Four motor shafts a year for a flooded boat thruster, 3,600 rpm in both directions. Measure forward from the rotor's back face.

The aluminium rotor has a 5 mm bore, 6.75 mm deep, and stays on the shaft for good. Two acetal bushes, lubricated by the water, lie at 7 to 14 mm and 35 to 42 mm. Their bores are 5 mm and close by about 0.05 when pressed in. A removable collar, 6 mm long with a 5 mm bore, sits at 42.25 mm, and its M3 set screw is centred at 45.25.

The propeller bolts straight to the rotor, so the shaft carries no drive torque. Ahead, the rotor bears on the aft bush by itself. Astern, 18 N pulls the shaft aft against the collar. Fresh water with some grit.

No torque passes through, so wear, corrosion and the 18 N pull decide this part. I choose 316 stainless, turned and then ground where it runs, since acetal lasts only against a smooth surface.

The running length is 4.9 mm across. With the bushes closed to about 4.95 that leaves some 0.05 mm for the water film. The last 6.75 mm is knurled to 5.06 mm and pressed into the rotor's 5 mm bore.

For the collar I cut a groove 3.15 mm wide and 0.5 deep, centred at 45.25 mm. The set screw stands in it, so the pull is taken by a shoulder and not by friction. Any burr from the screw stays below the running surface, and the collar still slides off. The groove leaves 3.9 mm of steel, which sees 18 / 12 = 1.5 MPa. The shaft is 49 mm long, with 0.4 mm chamfers at both ends: the front one protects the bushes, the aft one leads into the rotor.

CAD program (build123d, mm):

```python
"""Shaft. Z points aft and the rotor's back face lies at z = 33, so a place in the brief is 33 - z."""

from build123d import *

CUT = Mode.SUBTRACT
base_front = -8
tube_end = 25
bush_flange_t = 1
shaft_d, shaft_play, shaft_press, shaft_front, shaft_edge = 5, 0.1, 0.06, -16, 0.4  # half the play goes when the bushes are pressed in; the seat is knurled
end_play = 0.25
shaft_groove = (3.15, 0.5)
collar_l = 6
collar_z = base_front - bush_flange_t - end_play - collar_l
rotor_boss_z = tube_end + bush_flange_t + end_play
rotor_back = 33


def turned(profile, mode=Mode.ADD):
    """Revolves (radius, z) points about Z."""
    with BuildSketch(Plane.XZ) as section:
        with BuildLine():
            Polyline(*profile, close=True)
        make_face()
    revolve(section.sketch, Axis.Z, mode=mode)


run, seat = (shaft_d - shaft_play) / 2, (shaft_d + shaft_press) / 2
with BuildPart() as shaft:
    turned([(0, shaft_front), (run - shaft_edge, shaft_front), (run, shaft_front + shaft_edge), (run, rotor_boss_z), (seat, rotor_boss_z),
            (seat, rotor_back - shaft_edge), (seat - shaft_edge, rotor_back), (0, rotor_back)])
    start, end = (collar_z + (collar_l + way * shaft_groove[0]) / 2 for way in (-1, 1))
    turned([(run - shaft_groove[1], start), (run, start), (run, end), (run - shaft_groove[1], end)], CUT)

result = shaft.part
```
